Inside a cryopump's helium-filled drive housing, a motor hangs its shaft down into a rotary gas valve. The part wanted here carries the motor and keeps it in line with the valve.

- Housing: bore 86 mm, ending in a ledge round a 68 mm room. The ledge has M4 threads on a 77 mm circle: four on the diagonals, and one at the back that also takes the earth lug.
- Motor: 60 mm across, 700 g, in the room above. Centring pilot 24.95 mm across and 2 mm long; four M4 threads on 48 mm, on the diagonals. Torque 0.7 N m.
- Below: another part begins 11 mm under the ledge. Screw heads with their washers, up to 5.7 mm tall, must fit in that space too.
- Supply helium enters above through a 6 mm bore and must reach the valve below without a noticeable throttle. The earth lead, about 2 mm thick, takes the same way.
- We build 300 pumps a year, with one each.

Alignment comes first, so both centring diameters are turned: 85.9 mm outside for the housing's bore, and a 25 mm hole for the motor's pilot. The plate is 6061-T6, cut from bar.

It is 4 mm thick. That takes the whole 2 mm pilot, and with the tallest screw head leaves 11 − 4 − 5.7 = 1.3 mm to the part below. Strength doesn't decide it: 0.7 N m on four screws at 24 mm radius is 0.7 / (4 × 0.024) = 7 N each.

The nine screw holes are 4.5 mm, so the M4 screws clamp and leave the centring to the pilot and the rim.

Without openings the plate would shut the valve off from its supply. Four 6 mm holes on a 64 mm circle lie over the 4 mm gap between motor and housing wall. Motor and ledge each cover 1 mm of them, which leaves about 22 mm² a hole. Together that is three times the area of the 6 mm feed, so one can also take the earth lead.

CAD program (OpenSCAD, mm):

```openscad
// Motor plate.

$fn = 96;

GAS_D = 6;
SPIGOT_D = 86;
MOTOR_PCD = 48;
PILOT_D = 25;
MOUNT_T = 4;
MOUNT_PCD = 77;
MOUNT_VENT_PCD = 64;

M4_CLEAR = 4.5;


module circle_of(pcd, count, start = 0) {
    for (k = [0 : count - 1])
        rotate(start + 360 * k / count)
            translate([pcd / 2, 0])
                children();
}


linear_extrude(MOUNT_T)
    difference() {
        circle(d = SPIGOT_D - 0.1, $fn = 192);
        circle(d = PILOT_D);

        // Motor holes
        circle_of(MOTOR_PCD, 4, 45) circle(d = M4_CLEAR);

        // Mount holes
        circle_of(MOUNT_PCD, 4, 45) circle(d = M4_CLEAR);

        // Earth hole
        translate([0, MOUNT_PCD / 2]) circle(d = M4_CLEAR);

        // Mount vents
        circle_of(MOUNT_VENT_PCD, 4) circle(d = GAS_D);
    }
```
